- Job: surround a wafer in a plasma etcher, shield and insulate the RF-live pedestal, and lift out without tools.
- Datum: support face (198 to 256 mm diameter) at height 0, on the chuck's axis; narrow key at 90°.
- Aluminium chuck and pedestal: 194 mm h7, top at 51.4 ± 0.25 mm, 20 to 120 °C.
- Wafer: 200 ± 0.2 mm, 0.725 mm thick, up to 1 mm off centre on landing.
- Support ridge: 228 to 238 mm diameter, 3 mm high; no contact.
- Keys: every 60°, 4 mm high, 122 to 127 mm from the axis; 23.5 mm wide, the narrow one 19.5 mm.
- Cover ring: 238.5 mm bore, centred by this part; tabs 23 mm wide at 0° and 180°, undersides at 52.8 mm.
- Halogen and oxygen plasma, high vacuum; the top may wear 0.5 mm.
- Lowered by hand, often tilted; must not jam.
- 600 a year.

The hot chuck sets the bore. It grows 0.45 mm by 120 °C while fused quartz grows 0.01 mm, so a 194.6 mm bore stays free. Quartz also insulates and suits halogen plasma.

Only 3.5 mm of the bore centres the ring. When tilted, its high side leaves the chuck before both sides can bind. Below it the bore opens to 199 and 201 mm.

A ledge at 51 mm passes under the wafer. The 201.4 mm pocket has a 30° funnel that adds 1.15 mm of capture.

At the foot, a seat from 204 to 214 mm diameter carries the weight. A groove clears the ridge, and its R3 root leaves a 3.7 mm neck in the flange. Notches 24 mm wide, one of them 20 mm, fix the orientation. Two top slots, 24 mm wide and 1.5 mm deep, clear the tabs.

At 600 a year a mould doesn't pay, so the ring is diamond-ground from a cored slice, annealed, then lapped and polished. Every step opens up, down or outward for the wheels.

CAD program (CadQuery, mm):

```python
"""Focus ring."""

from math import hypot, radians, tan
import cadquery as cq

HEIGHT = 54
WALL_D = 238
TOP_CHAMFER = 2
FLANGE_D = 252
FLANGE_H = 10.5
ROOT_R = 3
EDGE_BREAK = 0.5  # sharp edges would chip and shed particles
WAFER_D = 200
POCKET_PLAY = 1.4  # clears the wafer with the ring off centre by all its play
POCKET_D = WAFER_D + POCKET_PLAY
POCKET_DEPTH = 3
FUNNEL_DEPTH = 2
FUNNEL_ANGLE = 30  # from the axis: a wafer that lands off centre slides in
POCKET_R = 0.3
CHUCK_D = WAFER_D - 6  # wafer chuck 200, aluminium, h7
CHUCK_PLAY = 0.6  # the chuck takes up 0.45 of it at its hottest, 120 C
BORE_D = CHUCK_D + CHUCK_PLAY
BORE_Z = 47  # below this the bore is relieved
RELIEF_D = 199
MOUTH_Z = 16  # below this it widens again
MOUTH_D = 201
LEAD_ANGLE = 15  # of the three cones that lead the ring onto the chuck
LEAD_IN = 1
SEAT_D = 214  # outer edge of the lapped seat, the height datum
GROOVE_ANGLE = 30  # its roof rises from the seat
GROOVE_R = 3  # leaves the flange a neck thicker than its skirt
SKIRT_WALL = 3
SKIRT_LIFT = 0.5  # so that only the seat bears
NOTCHES = 6
NOTCH_START = 90
NOTCH_W = 24
INDEX_W = 20  # the rear notch is narrower, so that the ring seats one way only
NOTCH_DEPTH = 6.5
NOTCH_R = 2.5
NOTCH_BREAK = 0.4
SLOT_W = 24
SLOT_DEPTH = 1.5
SLOT_R = 0.2
SLOT_BREAK = 0.3
LEDGE_Z = HEIGHT - POCKET_DEPTH
SKIRT_D = FLANGE_D - 2 * SKIRT_WALL
NOTCH_PLAN = [(NOTCH_START + 360 / NOTCHES * i, NOTCH_W if i else INDEX_W) for i in range(NOTCHES)]  # angle, width


def slope(angle):
    return tan(radians(angle))


def corner(sketch, point):
    """The sketch with its vertex at this (radius, height) point selected."""
    return sketch.reset().vertices(cq.selectors.NearestToPointSelector((*point, 0)))


bore, relief, mouth, pocket = (d / 2 for d in (BORE_D, RELIEF_D, MOUTH_D, POCKET_D))
seat, wall, skirt, rim = (d / 2 for d in (SEAT_D, WALL_D, SKIRT_D, FLANGE_D))
lead, groove_top = slope(LEAD_ANGLE), (skirt, (skirt - seat) * slope(GROOVE_ANGLE))

outline = [
    (rim, SKIRT_LIFT), (rim, FLANGE_H), (wall, FLANGE_H), (wall, HEIGHT),  # flange and wall
    (pocket + FUNNEL_DEPTH * slope(FUNNEL_ANGLE), HEIGHT), (pocket, HEIGHT - FUNNEL_DEPTH), (pocket, LEDGE_Z),
    (bore, LEDGE_Z), (bore, BORE_Z), (relief, BORE_Z - (relief - bore) / lead),  # ledge and land
    (relief, MOUTH_Z), (mouth, MOUTH_Z - (mouth - relief) / lead), (mouth, LEAD_IN / lead), (mouth + LEAD_IN, 0),
    (seat, 0), groove_top, (skirt, SKIRT_LIFT),  # underside
]
profile = cq.Sketch().face(cq.Wire.makePolygon([cq.Vector(r, z, 0) for r, z in outline], close=True))
profile = corner(profile, (wall, HEIGHT)).chamfer(TOP_CHAMFER)
for point in [(bore, LEDGE_Z), (mouth + LEAD_IN, 0), (skirt, SKIRT_LIFT), (rim, SKIRT_LIFT), (rim, FLANGE_H)]:
    profile = corner(profile, point).chamfer(EDGE_BREAK)
profile = corner(profile, (wall, FLANGE_H)).fillet(ROOT_R)
profile = corner(profile, (pocket, LEDGE_Z)).fillet(POCKET_R)
profile = corner(profile, groove_top).fillet(GROOVE_R)
ring = cq.Workplane("XZ").placeSketch(profile.reset()).revolve(360, (0, 0, 0), (0, 1, 0))

# Key notches, bevelled all round; the lower bevels lead the keys in
notches = [
    cq.Sketch().rect(2 * NOTCH_DEPTH, width).vertices().fillet(NOTCH_R).reset()
    .moved(cq.Location((0, 0, 0), (0, 0, 1), angle) * cq.Location((rim, 0, 0)))
    for angle, width in NOTCH_PLAN
]
ring = ring.cut(cq.Workplane("XY").placeSketch(*notches).extrude(FLANGE_H + ROOT_R))


def on_notch_lip(edge):
    """Short edges clear of the revolve's seam (y = 0), less the upright lines in the notch's own corners."""
    centre = edge.Center()
    if edge.Length() > NOTCH_W or abs(centre.y) < 1:
        return False
    return edge.geomType() != "LINE" or hypot(centre.x, centre.y) > skirt - 0.1


ring = ring.edges().filter(on_notch_lip).chamfer(NOTCH_BREAK)

# Top slots with upright flanks and broken lips; their ends run out on the two chamfers
slot = (
    cq.Workplane("XY")
    .box(2 * rim, SLOT_W, 2 * SLOT_DEPTH)
    .edges("|X").fillet(SLOT_R)
    .translate((0, 0, HEIGHT))
)
ring = ring.cut(slot).edges("|X and >Z").chamfer(SLOT_BREAK)

result = ring
```
